Twelve M8 screws clamp a robot's cast aluminium link arm to the elbow's reducer. Their heads must not sink into the casting, and this piece prevents that.

- The screws stand on a 60 mm circle at even pitch. Heads are 13 across and 8 high, with about 16 kN of preload each.
- They sit on the floor of a round recess, 74 across and 17 deep.
- A closing cap reaches 5 mm into the recess from outside.
- Pressure on the aluminium should stay below 150 MPa.
- The joint carries 450 N m in both directions, many times a minute.
- The recess is closed and dry.
- 400 a year.

Under a bare head the screw presses on 69 mm², which is 16,000 / 69 = 232 MPa and too much for the casting. One ring under all twelve heads spreads it. With 73.6 outside, 46 inside and twelve 9 mm holes, about 1,830 mm² is left, and 192 kN over that is 105 MPa on average.

The ring itself still takes 232 MPa under each head, so I use S355 and not S235. A flat laser-cut blank is all it needs, zinc-plated.

Depth limits the thickness. The cap leaves 12 mm, the heads take 8, and a 3 mm ring keeps 1 mm free. The outside has 0.2 mm of play all round in the recess, so the recess centres the holes over the threads.

CAD program (FreeCAD, mm):

```python
"""Pressure ring."""

import math
import FreeCAD as App
import Part
from FreeCAD import Vector


def polar(r, angle):
    return r * math.cos(math.radians(angle)), r * math.sin(math.radians(angle))


def spaced(count, start=0):
    return tuple(start + 360 * k / count for k in range(count))


CLEAR = {3: 3.4, 4: 4.5, 5: 5.5, 6: 6.6, 8: 9, 10: 11}
out_pcd, out_angles, out_screw = 60, spaced(12), 8
PRESSURE_RING = (46, 73.6, 3)


def plate(outline, t, holes):
    """A flat piece. outline: a diameter; holes: {diameter: points}."""
    part = Part.makeCylinder(outline / 2, t)
    drills = [Part.makeCylinder(d / 2, t + 2, Vector(u, v, -1)) for d, points in holes.items() for u, v in points]
    return part.cut(drills)


inside, outside, t = PRESSURE_RING

result = plate(outside, t, {inside: [(0, 0)], CLEAR[out_screw]: [polar(out_pcd / 2, a) for a in out_angles]})
Part.show(result)
```
